Operators top up a bin of wood screws while the machine runs. The bin needs a cover that lets them do this and shows how full it is.

Seen from above, with x = 0 in the middle and y = 0 at the front:
- The bin is 250 mm wide and ends at y = 150.
- Its 10 mm thick front plate has two M4 threads in the top edge, at x = ±90, y = 5. The other walls are 2 mm sheet and offer no thread.
- Inside, a track carries sorted screws at x = 58, about 11 mm wide. Screws poured in must not land on it.
- The cover carries no load beyond a hand resting on it.

Yearly need: 100.

Clear acrylic shows the screw level without opening anything. The sheet is 5 mm thick and measures 260 x 190 mm, so it overlaps the bin by 5 mm on each side and covers it fully to the back.

Only the front plate has threads, so two M4 screws in 4.5 mm holes hold the front edge, and the thin walls just support the rest.

Screws go in through a 70 mm hole centred at x = -40, y = 90. Its edge nearest the track is at x = -5, about 58 mm from the track's side, so poured screws fall beside it.

Outline, corner radii and holes are one laser cut, which also leaves smooth edges for the hand.

CAD program (CadQuery, mm):

```python
"""Lid."""

import cadquery as cq

CLEAR = {3: 3.4, 4: 4.5, 5: 5.5, 6: 6.6, 8: 9, 10: 11}  # ISO 273 clearance holes

RING_T = 10
RING_SCREWS = (-90, 90)
LID, LID_Y, LID_HOLE = (260, 190, 5), -5, (-40, 90, 70)

lid = (
    cq.Workplane("XY", origin=(0, LID_Y, 0))
    .box(*LID, centered=(True, False, False))
    .edges("|Z")
    .fillet(4)
    .faces(">Z")
    .workplane(origin=(0, 0, 0))
    .pushPoints([(x, RING_T / 2) for x in RING_SCREWS])
    .hole(CLEAR[4])
    .pushPoints([LID_HOLE[:2]])
    .hole(LID_HOLE[2])  # for filling
)

result = lid
```
